- Tyre for a free-running rear wheel of a 910 g floor robot on hard floors, often damp from a mop.
- Wheel: acetal rim, 23 mm across and 8 mm wide, with a rounded ring round its middle, 0.57 mm high and 2 mm wide.
- The wheel's axis lies 14 mm above the floor.
- At the height of the axis, the wheel well is 14.2 mm wide and 30.7 mm long.
- Load about 2.6 N, speed 0.18 m/s. The tyre must stay on when the robot is dragged sideways.
- 200,000 a year, two in each robot.

With the axis 14 mm up, the tyre must be 28 mm across on its rim, which leaves 1.3 mm to the well at each end. It is moulded 27.4 mm across, because the stretch over the rim swells it by about 0.6 mm. Moulded 28 mm across, it would swell to about 28.6 mm, which would lift the axis by 0.3 mm and leave 1.0 mm to the well. It is as wide as the rim, 8 mm.

Natural rubber rolls quietly, grips damp floors and stretches easily over the rim. It is pressed in a mould from a weighed charge.

The bore is moulded 3% smaller than the rim, at 22.3 mm, so the tyre holds itself by tension and needs no glue. A groove inside matches the ring on the rim and takes the side force when the robot is dragged. The rubber is 2.5 mm thick, enough to keep about 2 mm over the ring. The outer edges are rounded by 1.2 mm, so they don't catch in floor joints.

CAD program (FreeCAD, mm):

```python
"""Rear tyre, lying flat: its axis is Z, which is level in the robot, and the origin is at its middle."""

import math

import FreeCAD as App
import Part
from FreeCAD import Vector

TYRE_STRETCH = 0.03
BEAD_H, BEAD_W = 0.7, 2  # the ring on each rim that keeps its tyre on; the height is before its crown is rounded
REAR_D, TYRE_SWELL = 28, 0.6  # across on the rim, and how much of that comes from the stretch
REAR_W = 8
REAR_RIM = 23


def outline(*corners):
    """A closed outline in the XZ plane through corners (r, z) or (r, z, fillet radius)."""
    points = [Vector(corner[0], 0, corner[1]) for corner in corners]
    ends = []  # where the outline reaches and leaves each corner, and the middle of its fillet
    for i, (r, z, *radius) in enumerate(corners):
        point = points[i]
        if not radius:
            ends.append((point, None, point))
            continue
        before = (points[i - 1] - point).normalize()
        after = (points[(i + 1) % len(points)] - point).normalize()
        half = before.getAngle(after) / 2
        setback = radius[0] / math.tan(half)
        middle = point + (before + after).normalize() * (radius[0] / math.sin(half) - radius[0])
        ends.append((point + before * setback, middle, point + after * setback))
    edges = []
    for i, (start, middle, end) in enumerate(ends):
        edges.append(Part.LineSegment(ends[i - 1][2], start).toShape())
        if middle:
            edges.append(Part.Arc(start, middle, end).toShape())
    return Part.Face(Part.Wire(edges))


def turned(corners):
    """Revolves a section (r, z) about the Z axis."""
    return outline(*corners).revolve(Vector(0, 0, 0), Vector(0, 0, 1), 360)


def bead(radius):
    return [(radius, BEAD_W / 2), (radius + BEAD_H, 0, 0.6), (radius, -BEAD_W / 2)]


outer_d = REAR_D - TYRE_SWELL  # as moulded
rim_d = REAR_RIM
width = REAR_W
shoulder = 1.2

inner = (1 - TYRE_STRETCH) * rim_d / 2
result = turned([(inner, -width / 2), (outer_d / 2, -width / 2, shoulder), (outer_d / 2, width / 2, shoulder), (inner, width / 2), *bead(inner)])
Part.show(result)
```
